Each of the two driven wheels of a small floor robot carries a rubber tyre 24 mm across and 7 mm wide, whose bore of 18.5 mm has a shallow groove round its middle and should be stretched by 0.5 mm. The wheel is fixed on a knurled steel seat, 2.0 mm across (2.15 mm over the knurl's crests) and 7.6 mm long, that ends inward at a shoulder 0.2 mm from a fixed wall. It takes up to 3.2 N of weight and 11 mN m when the tyre slips, for a yearly need of 400,000.

The wheel is moulded in ABS, which is stiff enough for these small loads. Its rim is 19 mm across to stretch the tyre by 0.5 mm. A ridge 0.4 mm high round the middle enters the tyre's groove and stops it from walking off sideways.

The bore is 1.97 mm, only 0.03 mm under the seat's 2.0 mm; the knurl's crests, 0.18 mm over the bore, bite 0.09 mm deep on each side. ABS crazes under lasting hoop stress, so the press is light and the knurl carries the torque. The hub is 7.6 mm long, 0.3 mm proud of the rim on each side, so the hub and not the tyre comes nearest the fixed wall.

Rim and hub are joined by a web 1.4 mm thick with five ribs on each side; the rim is 1.2 mm thick. The mould parts in the middle, on the ridge, where the tyre hides both the parting line and the gate.

The model, in CadQuery:

```python
"""Drive wheel."""

import cadquery as cq

THIN = 1.2
DRAFT = 0.7
WHEEL_W = 7
RIM_D = 19
HUB_L = 7.6
WHEEL_SEAT_D = 2
WHEEL_FIT = 0.03  # a light press: the knurl carries the torque, and ABS crazes under a lasting hoop stress
IDLER_PIN_D = 2.5


def tyre_seat():
    """The rim's outside from one side to the other, with the ridge that keeps the tyre on."""
    r, w = RIM_D / 2, WHEEL_W / 2
    return [(r - 0.05, -w), (r, -1.2), (r + 0.4, -0.7), (r + 0.42, 0), (r + 0.4, 0.7), (r, 1.2), (r - 0.05, w)]


def wheel(bore, lead=0.2):
    hub, rim = IDLER_PIN_D / 2 + 1.4, RIM_D / 2 - THIN
    side = [
        (rim, WHEEL_W / 2),
        (rim - 0.1, 0.7),
        (hub + 0.1, 0.7),
        (hub, HUB_L / 2),
        (bore / 2 + lead, HUB_L / 2),
        (bore / 2, HUB_L / 2 - lead),
    ]
    body = (
        cq.Workplane("XZ")
        .polyline([*((r, -z) for r, z in side[::-1]), *tyre_seat(), *side])
        .close()
        .revolve(360, (0, 0), (0, 1))
    )

    r0, r1 = hub - 0.3, rim + 0.3
    spokes = (
        cq.Workplane("XY")
        .polarArray((r0 + r1) / 2, 0, 360, 5)
        .rect(r1 - r0, 1)
        .extrude(WHEEL_W / 2 - 0.8, taper=DRAFT)
    )
    return body.union(spokes).union(spokes.mirror("XY"))


result = wheel(WHEEL_SEAT_D - WHEEL_FIT)
```
